A robot's thigh is two upright side plates with drives and levers between them. Halfway down, something must hold the plates apart and square.

Datum: the hip's pitch axis, in the thigh's middle. X is across, Y fore and aft, Z up.
- Side plates: seats at x = ±44, the floors of grooves 2 mm deep and 12.1 mm high, centred on the screws. In each, two M5 × 16 screws at y = ±28, z = −186, pass 5 mm of plate.
- Front and rear covers: their posts rest at y = ±44, each with two M3 screws at x = ±18, same height.
- A cable 6.4 mm thick runs down through the middle and is tied here, on a bonded mount 16 × 12.
- Moving parts stay above z = −145 and below −203.
- Twist: at worst this part alone passes 180 N m about Z from plate to plate.

100 a year, used outdoors.

Four faces with threads and a way through the middle make this a square frame, 88 × 88 mm, lying flat between the plates. It is milled from 7075 and anodised, because bare 7075 corrodes outdoors.

It is 12 mm thick, which fits the plates' grooves and leaves 3.5 mm of metal on each side of an M5 thread in its edge. The M5 holes are 15 deep for the 11 mm of screw that reaches them; the covers' M3 holes are 9 deep.

The window is 66 × 40 with 10 mm corners. It lets the cable and its mount through and saves weight. The bars that run from plate to plate stay 24 mm wide, because the M5 holes lie in them and they take the twist. 180 N m over 88 mm is 2.05 kN, half on each bar. At the window's end that bends a bar by 1,020 × 33 = 34 N m, or 29 MPa.

The part in build123d (millimetres):

```python
"""Thigh bridge."""

import math
from contextlib import contextmanager
from build123d import *

X, Y, Z = Vector(1, 0, 0), Vector(0, 1, 0), Vector(0, 0, 1)
BRIDGE_Z, BRIDGE_T, BRIDGE_HALF = -186, 12, 44
BRIDGE_WINDOW = (66, 40)
BRIDGE_SCREWS = [(y, BRIDGE_Z) for y in (-28, 28)]
THIGH_COVER_SCREWS = [(x, BRIDGE_Z) for x in (-18, 18)]
AXES = {"x": X, "y": Y, "z": Z}


def at(axis, level):
    """A sketch plane across an axis. Its coordinates are (y, z), (x, z) or (x, y)."""
    return {"x": Plane.YZ.offset(level), "y": Plane.XZ.offset(-level), "z": Plane.XY.offset(level)}[axis]


def spot(axis, level, point):
    return at(axis, level).from_local_coords(point)


@contextmanager
def extruded(axis, start, end, mode=Mode.ADD):
    """A sketch, extruded along an axis from one level to another."""
    with BuildSketch(at(axis, start)) as sketch:
        yield sketch
    extrude(sketch.sketch, amount=end - start, dir=AXES[axis], mode=mode)


def rods(axis, start, end, points, d):
    way = AXES[axis] * math.copysign(1, end - start)
    return [Solid.make_cylinder(d / 2, abs(end - start), Plane(spot(axis, start, p), z_dir=way)) for p in points]


def holes(axis, mouth, end, points, d, lead=0):
    """Holes from the level of their mouth to that of their end, with a chamfer if lead is given."""
    add(rods(axis, mouth, end, points, d), mode=Mode.SUBTRACT)
    if lead:
        way = AXES[axis] * math.copysign(1, end - mouth)
        add([Solid.make_cone(d / 2 + lead, d / 2, lead, Plane(spot(axis, mouth, p), z_dir=way)) for p in points], mode=Mode.SUBTRACT)


with BuildPart() as part:
    with extruded("z", BRIDGE_Z - BRIDGE_T / 2, BRIDGE_Z + BRIDGE_T / 2):
        Rectangle(2 * BRIDGE_HALF, 2 * BRIDGE_HALF)
        RectangleRounded(*BRIDGE_WINDOW, 10, mode=Mode.SUBTRACT)
    for way in (-1, 1):
        holes("x", way * BRIDGE_HALF, way * (BRIDGE_HALF - 15), BRIDGE_SCREWS, 5)
        holes("y", way * BRIDGE_HALF, way * (BRIDGE_HALF - 9), THIGH_COVER_SCREWS, 3)

result = part.part
```
